The upper run of a crawler's track chain hangs free for 318 mm between a sprocket and an idler. It needs a support near the middle, so that it doesn't sag or slap.

- Chain: 06B, rollers 6.35 mm, 5.72 mm between the inner plates. The plates are 8.2 mm high.
- Frame: two side plates, 14 mm apart.
- Two spacers of 10 mm diameter cross the frame, 70 mm apart and 13 mm below the line on which the rollers run.
- The chain runs both ways at up to 10.4 m/min, in water and grit, without oil.
- 48 are needed a year.

Unoiled steel rollers in water call for a plastic that slides well and doesn't swell much: acetal. At this number it is milled from plate, without a mould.

A narrow rail carries the rollers. It is 5.2 mm wide, so each side has 0.26 mm to the chain's inner plates. Those plates hang 0.9 mm below the rollers. The rail is 3 mm high, which leaves them 2.1 mm above the body.

The guide is 100 mm long. Both ends of the rail slope down and are rounded, since the chain arrives from either side.

The body is 13.8 mm thick and fills the 14 mm frame, so it can't tilt. Two 10.1 mm holes slip over the spacers, and the guide needs no screws of its own.

The part in OpenSCAD (millimetres):

```openscad
// Chain guide. Under the upper run.

$fn = 96;

TOOTH_W = 5.2;
PLATE_GAP = 14;
UPPER_GUIDE = [[-50, 50], 22, 70];  // ends, height, span of the holes
RAIL_W = TOOTH_W;
RAIL_H = 3;
GUIDE_HOLE = 13;
SPACER_D = 10;

RAIL_R = 10;  // rounds the rail's top corners
eps = 0.01;

// The rail's side view: a ramp at each end, rounded into the top.
module rail_outline(x0, x1) {
    slope = atan2(RAIL_H, 6);
    run = RAIL_R * tan(slope / 2);
    steps = 12;
    polygon(concat(
        [[x0 + 1, -RAIL_H], [x0 + 1, -RAIL_H - eps], [x1 - 1, -RAIL_H - eps], [x1 - 1, -RAIL_H]],
        [for (i = [steps:-1:0]) let (a = slope * i / steps)
            [x1 - 7 - run + RAIL_R * sin(a), RAIL_R * (cos(a) - 1)]],
        [for (i = [0:steps]) let (a = slope * i / steps)
            [x0 + 7 + run - RAIL_R * sin(a), RAIL_R * (cos(a) - 1)]]
    ));
}

// The rollers run on its rail, at y = 0. Its body ends square.
module guide_body(ends, high) {
    x0 = ends[0];
    x1 = ends[1];
    width = PLATE_GAP - 0.2;
    translate([x0, -high, -width / 2])
        cube([x1 - x0, high - RAIL_H, width]);
    linear_extrude(RAIL_W, center = true)
        rail_outline(x0, x1);
}

module bolted_guide(ends, high, span) {
    difference() {
        guide_body(ends, high);
        for (s = [1, -1])
            translate([s * span / 2, -GUIDE_HOLE, 0])
                cylinder(d = SPACER_D + 0.1, h = PLATE_GAP, center = true);
    }
}

bolted_guide(UPPER_GUIDE[0], UPPER_GUIDE[1], UPPER_GUIDE[2]);
```
